A motor cable has to cross the open inside of a roller bed without hanging near the rollers. y runs along the bed from its middle; heights are from the cross ties' upper faces.

- Cable: 12 mm. It comes up from below at y 730, leaves level past y 1,700, runs under the last roller, at y 2,128, and only then turns up to the motor.
- Keep a way open to y −2,650 for cables added later.
- Cross ties at y ±532 and ±1,596, each with an M5 thread on the duct's centre line.
- Roller tubes pass 127 mm above the ties.
- The cable must be held at y 1,020 and 1,700 by P-clips on M5 screws, each screw 8 mm off the centre line.
- Cables are laid in from above after the duct is fixed.
- No sharp edge where the cable enters.
- 20 a year.

An open U lets the fitter lay cables in from above. It is folded from 1.5 mm S235, 50 mm wide and 50 mm high, which takes the 12 mm cable with room for more and stays 77 mm below the roller tubes.

It runs in one piece from y −2,650 to 1,750, 4,400 mm, on four screws into the ties. Beyond the last tie 1,054 mm hangs free. The 50 mm walls make it stiff enough: it sags well under 1 mm under its own weight, so no extra bracket is needed.

The cable enters through a 16 mm hole in the floor at y 730, sized for a rubber grommet with a 12 mm bore that covers the cut edge. Two 5.5 mm holes, 8 mm off centre, take the clips. The clip at 1,700 mm is 50 mm from the end, so the cable is held just before it leaves the duct. From that clip it runs free for some 470 mm, under the last roller, before it turns up to the motor. That is a miss: nothing holds it down there, and if it is drawn tight towards the motor it rises against the turning roller tube. The duct must run on to y 2,200, with a third 5.5 mm hole, also 8 mm off centre, for a clip at y 2,160, between the roller and the turn. That end then hangs 604 mm past its last tie, less than the other.

The part in CadQuery (millimetres):

```python
"""Cable duct."""

import cadquery as cq

CLEAR = {5: 5.5, 6: 6.6, 8: 9, 10: 11, 12: 13.5, 16: 17.5}
LONG_BEND = 7
ROLLER_PITCH = 1064
ROLLERS = 5
ROLLER_YS = [(k - ROLLERS // 2) * ROLLER_PITCH for k in range(ROLLERS)]
TIE_YS = [y + ROLLER_PITCH / 2 for y in ROLLER_YS[:-1]]
DUCT_W = 50
DUCT_H = 50
DUCT_T = 1.5
DUCT_FROM = -2650
DUCT_TO = 1750
DUCT_INLET_Y = 730
DUCT_GROMMET = (12, 16, 21, DUCT_T)
DUCT_CLIP_X = -8
DUCT_CLIP_YS = (1020, 1700)


def make_cable_duct():
    length = DUCT_TO - DUCT_FROM
    inside = (
        cq.Workplane("XY", origin=(0, DUCT_FROM, DUCT_T))
        .box(DUCT_W - 2 * DUCT_T, length, DUCT_H - DUCT_T, centered=(True, False, False))
        .edges("|Y and <Z")
        .fillet(LONG_BEND)
    )
    duct = (
        cq.Workplane("XY", origin=(0, DUCT_FROM, 0))
        .box(DUCT_W, length, DUCT_H, centered=(True, False, False))
        .edges("|Y and <Z")
        .fillet(LONG_BEND + DUCT_T)
        .cut(inside)
    )
    ties = (
        cq.Workplane("XY")
        .pushPoints([(0, y) for y in TIE_YS] + [(DUCT_CLIP_X, y) for y in DUCT_CLIP_YS])
        .circle(CLEAR[5] / 2)
        .extrude(DUCT_H)
    )
    inlet = cq.Workplane("XY").center(0, DUCT_INLET_Y).circle(DUCT_GROMMET[1] / 2).extrude(DUCT_H)
    return duct.cut(ties).cut(inlet)


result = make_cable_duct()
```
